This part is the front left corner of a spraying drone's frame. It joins two box tubes, an arm's hinge fork and a landing leg. Datum: the hinge centre; x outward, y away from the payload bay, z up.

- Side beam: 50 mm square, 2 mm wall; its end is centred at (-61, -42, 11.6), and it runs into the bay rising 11.5 degrees. M5 screws, 16 mm from its end, 16.5 mm either side of centre, top and bottom.
- Cross member: same section, level, end at (-115, 19, 0), running inward. M6 screws in the same pattern.
- Fork: flat face 50 mm inboard of the datum, square to a heading 32 degrees from x towards y, rolled 9.5 degrees about it, top towards the bay. Four M6 screws on 27 x 42 mm, centred 18.5 mm towards y.
- Leg: flat pad at z -33, two M6 screws 18 mm apart around (-86, -4), on a line 133 degrees from x towards y.
- Motor leads with 22 mm plugs come out of the side beam, signal leads from the cross member's outer side; this arm's go on to the fork, the others into the beam. A rubber grommet made for a 26 mm hole guards the signal leads where they enter the block; the fork has its own.
- Load at the fork face: 330 N upward, 846 mm away.
- Outdoors, hosed down. 200 a year.

The fork face takes 330 N x 0.846 m = 279 N m. If the two screws farther from the pressed edge carry it alone, about 55 mm away, each pulls 2.5 kN, which M6 in 10 mm of aluminium thread holds. I mill the block from 6061-T6 plate: at 200 a year the odd angles cost set-ups, but no tool.

Each tube slides over a spigot 45.7 mm square and 26 mm long. In the 46 mm bore that leaves 0.15 mm all round for epoxy, and the screws hold the joint while it cures and against peel. Crossed slots and a 32 mm bore hollow the spigots for leads, but leave a solid post in each corner for the screws.

The middle is one pocket, open at the top, with an 8 mm floor that takes the leg screws and a 10 mm wall behind the fork. Two 26 mm holes, to the fork and past the cross member, let the leads through. The beam's 32 mm bore runs on into the pocket to let the 22 mm plugs out, but a ball cutter ends it flush with the fork's wall. With a square end 20 mm deep, it would just break through the fork's face on the bay side of the lead hole. The upper screw on that side would keep only about 5.5 mm of full thread, and a knife edge would start 2.6 mm from the face, where the motor leads bend. Ended flush, it leaves the wall 10 mm thick, with full thread for all four screws. The leads then bend over a square edge, which has a 1 mm chamfer. I ask the harness's designer to start their braided sleeve 20 mm behind the fork's face, so that it covers them there. An 8 mm drain in the floor lets rinsing water out. The surface is anodised.

The model, in build123d:

```python
"""Front left block."""

import functools
from collections import namedtuple
from math import cos, radians, sin, tan
from build123d import *

X, Y, Z = Vector(1, 0, 0), Vector(0, 1, 0), Vector(0, 0, 1)
CUT = Mode.SUBTRACT
REAR, FRONT = 1, -1
PITCH = {3: 0.5, 4: 0.7, 5: 0.8, 6: 1.0, 8: 1.25}  # ISO 261 coarse threads
CORE = {3: 2.5, 4: 3.3, 5: 4.2, 6: 5.0, 8: 6.8}
Hole = namedtuple("Hole", "at along d depth kind", defaults=("plain",))  # plain, reamed, tapped or blind (tapped to depth)


def polar(r, angle, about=(0, 0)):
    return about[0] + r * cos(radians(angle)), about[1] + r * sin(radians(angle))


def swung(x, y, angle, about=(0, 0)):
    return polar(y, angle + 90, polar(x, angle, about))


def oblong(x0, y0, x1, y1, r=0):
    return [(x0, y0, r), (x1, y0, r), (x1, y1, r), (x0, y1, r)]


HINGE_X, HINGE_Y, HINGE_Z = 235, 280, {REAR: 476, FRONT: 370}
SPREAD = 32
CANT = 9.5
BOX = 50
BEAM_X, BEAM_Z, BEAM_SLOPE, BEAM_END = 174, 430, 11.5, 238
CROSS_HALF, CROSS_Y = 120, 299
SPIGOT, SPIGOT_LONG, SPIGOT_BORE, SPIGOT_DEEP, SPIGOT_SCREW_IN, SPIGOT_SCREW_OFF = 45.7, 26, 32, (30, 12), 16, 16.5  # leaves a bond line of 0.15
SPIGOT_SLOT = oblong(-11.5, -20, 11.5, 20, 6.6)  # two of them, crossed, leave a post for each screw
BEAM_SCREW, CROSS_SCREW = (5, 5.5, 11), (6, 6.4, 9.5)  # thread, hole in the wall, tapped depth
BLOCK_TOP, BLOCK_BOTTOM, BLOCK_FLOOR, BLOCK_WALL, BLOCK_WINDOW_X, DRAIN, DRAIN_D = 37, -33, 8, 10, -99.5, (-68, -25), 8
HARNESS_WAY, HARNESS_SINK = 26, 28  # the sink chamfers the edge that the motor leads bend over
SLEEVE_D = 38
SKID_FOOT = {REAR: (269, 376), FRONT: (242, -363)}  # for a slope of 4 degrees
LEG_TILT, LEG_HEADING = 16.5, 43
LEG_STEP = 16
LEG_PAD = (-58, -38, -16)
LEG_SCREWS = [(LEG_PAD[1], y) for y in (-9, 9)]
FORK_ROOT = -50
FORK_SCREWS = [(y, z) for y in (5, 32) for z in (-21, 21)]
FORK_WAY_Y = 19
LID_SCREWS = [swung(FORK_ROOT - BLOCK_WALL / 2, y, SPREAD) for y in (20, 57)]  # M4, for a plate that only the rear blocks carry; unused here


def rounds(corners):
    """For each corner (x, y, radius): where its round begins, its middle and its end."""
    for before, here, after in zip([corners[-1], *corners], corners, [*corners[1:], corners[0]]):
        p, r = Vector(*here[:2]), here[2] if len(here) > 2 else 0
        a, b = (Vector(*before[:2]) - p).normalized(), (Vector(*after[:2]) - p).normalized()
        half = radians(a.get_angle(b)) / 2
        yield (p + a * (r / tan(half)), p + (a + b).normalized() * (r / sin(half) - r), p + b * (r / tan(half))) if r else (p,)


def outline(corners):
    ends, edges = list(rounds(corners)), []
    for here, after in zip(ends, [*ends[1:], ends[0]]):
        if len(here) > 1:
            edges.append(Edge.make_three_point_arc(*here))
        if (after[0] - here[-1]).length > 1e-6:
            edges.append(Edge.make_line(here[-1], after[0]))
    return Face(Wire(edges))


def inset(corners, by, radii=True):
    """An anticlockwise outline moved inward."""
    moved = []
    for before, here, after in zip([corners[-1], *corners], corners, [*corners[1:], corners[0]]):
        p, r = Vector(*here[:2]), here[2] if len(here) > 2 else 0
        a, b = (p - Vector(*before[:2])).normalized(), (Vector(*after[:2]) - p).normalized()
        q = p + Z.cross(a + b) * (by / (1 + a.dot(b)))
        moved.append((q.X, q.Y, r and r - radii * (by if a.cross(b).Z > 0 else -by)))
    return moved


def prism(corners, start, end, plane=Plane.XY, mode=Mode.ADD):
    return extrude(plane.offset(start) * outline(corners), end - start, dir=plane.z_dir, mode=mode)


def taper(first, start, second, end, plane=Plane.XY, mode=Mode.ADD):
    return loft([plane.offset(start) * outline(first), plane.offset(end) * outline(second)], ruled=True, mode=mode)


def turned(profile, plane=Plane.XY, mode=Mode.ADD):
    """Revolves (radius, height) corners about the plane's normal."""
    return revolve(plane * (Plane.XZ * outline(profile)), Axis(plane.origin, plane.z_dir), mode=mode)


def barrel(d, start, end, at=((0, 0),), plane=Plane.XY, mode=Mode.ADD):
    add([plane * Pos(*p, start) * Solid.make_cylinder(d / 2, end - start) for p in at], mode=mode)


def drill(holes):
    for h in holes:
        mouth = Plane(h.at, z_dir=h.along)
        barrel(h.d, 0, h.depth, plane=mouth, mode=CUT)
        if h.kind == "blind":
            r, deep = CORE[h.d] / 2, h.depth + 3 * PITCH[h.d]
            turned([(0, 0), (r, 0), (r, deep), (0, deep + 0.6 * r)], mouth, CUT)


def point(place, *p):
    return (place * Pos(*p)).position


def way(place, *d):
    return (point(place, *d) - place.position).normalized()


def carried(place, holes):
    return [h._replace(at=point(place, *h.at), along=way(place, *h.along)) for h in holes]


def end_frame(end):
    return Pos(0, end * HINGE_Y, HINGE_Z[end])


def facing(end):
    """That end's frame, with +y away from the bay."""
    return end_frame(end) * Rot(0, 0, 90 - 90 * end)


def leg_frame(side, end):
    z = HINGE_Z[end] + BLOCK_BOTTOM - LEG_STEP
    dx, dy = polar((z - SLEEVE_D / 2) * tan(radians(LEG_TILT)), end * LEG_HEADING)
    return Plane((side * (SKID_FOOT[end][0] - dx), SKID_FOOT[end][1] - dy, z), (side * dx, dy, 0), Z).location


def block_spigots(end):
    """The roots of a corner block's spigots for the beam and the cross member, seen from its hinge."""
    rise = BEAM_Z + end * BEAM_END * tan(radians(BEAM_SLOPE)) - HINGE_Z[end]
    return (Plane((BEAM_X - HINGE_X, BEAM_END - HINGE_Y, rise), X, (0, *polar(-1, end * BEAM_SLOPE))),
            Plane((CROSS_HALF - HINGE_X, CROSS_Y - HINGE_Y, 0), Y, -X))


def block_seat(end):
    return Plane(Rot(0, 0, SPREAD) * Rot(-end * CANT, 0, 0) * Plane.YZ.offset(FORK_ROOT).location)


def block_holes(end):
    leg = (facing(end) * Pos(HINGE_X, 0, 0)).inverse() * leg_frame(end, end)
    spigots = [[Hole((x * SPIGOT_SCREW_OFF, y * SPIGOT / 2, SPIGOT_SCREW_IN), (0, -y, 0), d, deep, "blind") for x in (1, -1) for y in (1, -1)] for d, _, deep in (BEAM_SCREW, CROSS_SCREW)]
    return [*[h for root, holes in zip(block_spigots(end), spigots) for h in carried(root.location, holes)],
            *carried(block_seat(end).location, [Hole((y, z, 0), -Z, 6, BLOCK_WALL + 4, "blind") for y, z in FORK_SCREWS]),
            *carried(leg, [Hole((x, y, LEG_STEP), Z, 6, BLOCK_FLOOR, "tapped") for x, y in LEG_SCREWS]),
            *[Hole((x, y, BLOCK_TOP), -Z, 4, 8, "blind") for x, y in LID_SCREWS], Hole((*DRAIN, BLOCK_BOTTOM), Z, DRAIN_D, BLOCK_FLOOR)]


@functools.cache
def corner_block(end):
    beam, cross = block_spigots(end)
    (bx, by, _), (cx, cy, _), half = beam.origin, cross.origin, BOX / 2
    with BuildPart() as lead_ways:
        for root, deep in zip((beam, cross), SPIGOT_DEEP):
            barrel(SPIGOT_BORE, -deep, SPIGOT_LONG, plane=root)
            prism(SPIGOT_SLOT, -deep, SPIGOT_LONG, root)
            prism(SPIGOT_SLOT, 0, SPIGOT_LONG, Plane(root.origin, root.y_dir, root.z_dir))
        prism(oblong(-BOX, -BOX, BOX, BOX), -BLOCK_WALL, BOX, block_seat(end), CUT)  # the beam's bore ends flush with the fork's wall
    with BuildPart() as p:
        prism([(bx - half + 1.6, by - 4.5), (bx + half - 1, by - 4.5), swung(FORK_ROOT, -17.5, SPREAD), swung(FORK_ROOT, 66, SPREAD), (cx + 32, cy + half), (cx, cy + half), (cx, cy - half)], BLOCK_BOTTOM, BLOCK_TOP)
        prism(oblong(-BOX, -BOX, BOX, BOX), 0, BOX, beam, CUT)  # the seat for the beam's end
        for root in (beam, cross):
            section = oblong(-SPIGOT / 2, -SPIGOT / 2, SPIGOT / 2, SPIGOT / 2, 2)
            prism(section, -1, SPIGOT_LONG - 0.4, root)
            taper(section, SPIGOT_LONG - 0.4, inset(section, 0.4), SPIGOT_LONG, root)
        wall = FORK_ROOT - BLOCK_WALL
        prism([(bx - half - 5.5, by + 10, 10), (*swung(wall, -1, SPREAD), 10), (*swung(wall, 112, SPREAD), 10), (cx + 3, cy - half + 2, 10)], BLOCK_BOTTOM + BLOCK_FLOOR, BLOCK_TOP, mode=CUT)
        add(lead_ways.part, mode=CUT)
        barrel(HARNESS_WAY, -BLOCK_WALL - 6, 0, [(FORK_WAY_Y, 0)], block_seat(end), CUT)
        turned([(0, 0), (HARNESS_SINK / 2, 0), (0, HARNESS_SINK / 2)], Plane(block_seat(end).location * Pos(FORK_WAY_Y, 0, -BLOCK_WALL)), CUT)
        barrel(HARNESS_WAY, -cy - half, -cy + 6, [(BLOCK_WINDOW_X, 0)], Plane.XZ, CUT)  # the signal leads come in here
        drill(block_holes(end))
    return p.part


result = corner_block(FRONT)
```
